A wound, taped toroid of 15 kg has to be fixed to its plastic seat through its eye. No metal may pass through the eye, and nothing may press on the winding.

Datum: rear face of the seat's floor, z toward the toroid. The floor is 3 mm thick. A tube stands on it, 72 mm across at the foot, 70 mm at its top at z = 116. The toroid rests on the floor from z = 3 to 119; its eye is 78 mm across, with edges rounded to R19. The floor has twelve holes on a 92 mm circle, 8 mm wide on the toroid's side and 11 mm behind. The rear face seats on flat sheet.

In use the toroid's axis is level. Carriage brings knocks of 10 g, or 1,470 N, in any direction. The winding may reach 130 °C. We build 3,000 units a year, one joint in each.

The gap between tube and eye is only 3 to 4 mm and follows a hand-wound surface, so a poured joint fits where a solid part wouldn't. I choose cast polyurethane, in a grade fit for 130 °C, poured with the seat lying flat.

The resin holds by form as well as by bond. At the rear it runs in under the rounded edge to R53, where the gap has closed to 0.7 mm. At the front it is filled to z = 114, which laps it about 6 mm over the eye's edge and stays 2 mm below the tube's rim.

It also fills the twelve floor holes, whose wider rear ends turn it into rivets. A film behind the floor keeps them flush. If they alone took 1,470 N, their necks of 12 x 50 mm² would see 2.4 MPa.

The part in CadQuery (millimetres):

```python
"""Eye potting. It spreads over both rounded edges of the eye and is riveted through the seat's floor, so the toroid is held by form."""

import math

import cadquery as cq

DRAFT = 1
WINDING_ID, WINDING_H, WINDING_R = 80, 114, 18  # the tapped series turns, two wires in hand
TAPE = 1
SEAT_WALL = 3
SPIGOT_D, SPIGOT_H = 72, 116
ANCHORS, ANCHOR_AT, ANCHOR_D, ANCHOR_HEAD = 12, 46, 8, 11  # countersunk holes in the floor, in which the resin sets to rivets
POT_BELOW = 2  # the resin's level under the spigot's top
POT_UNDER = 13  # how far it runs in under the toroid's rounded edge
TOROID_MID = SEAT_WALL + TAPE + WINDING_H / 2


def spigot_radius(z):
    return SPIGOT_D / 2 - z * math.tan(math.radians(DRAFT / 2))


def potting(outer, level):
    """Resin between the seat and the wrap, poured with the seat lying flat."""
    wrap_r = WINDING_R + TAPE
    corner_x = WINDING_ID / 2 + WINDING_R
    low = TOROID_MID - WINDING_H / 2 + WINDING_R
    high = TOROID_MID + WINDING_H / 2 - WINDING_R
    under = math.acos((corner_x - outer) / wrap_r)
    over = math.asin((level - high) / wrap_r)

    def lower(angle):
        return corner_x - wrap_r * math.cos(angle), low - wrap_r * math.sin(angle)

    def upper(angle):
        return corner_x - wrap_r * math.cos(angle), high + wrap_r * math.sin(angle)

    return (
        cq.Workplane("XZ")
        .moveTo(spigot_radius(SEAT_WALL), SEAT_WALL)
        .lineTo(outer, SEAT_WALL)
        .lineTo(*lower(under))
        .threePointArc(lower(under / 2), lower(0))
        .lineTo(*upper(0))
        .threePointArc(upper(over / 2), upper(over))
        .lineTo(spigot_radius(level), level)
        .close()
        .revolve(360, (0, 0, 0), (0, 1, 0))
        .faces("<Z")
        .edges(cq.selectors.RadiusNthSelector(0))
        .fillet(SEAT_WALL / 2)
    )


anchor = cq.Solid.makeCone(ANCHOR_HEAD / 2, ANCHOR_D / 2, SEAT_WALL)
anchors = (
    cq.Workplane("XY")
    .polarArray(ANCHOR_AT, 0, 360, ANCHORS)
    .eachpoint(lambda loc: anchor.moved(loc))
)

result = potting(WINDING_ID / 2 + POT_UNDER, SPIGOT_H - POT_BELOW).union(anchors)
```
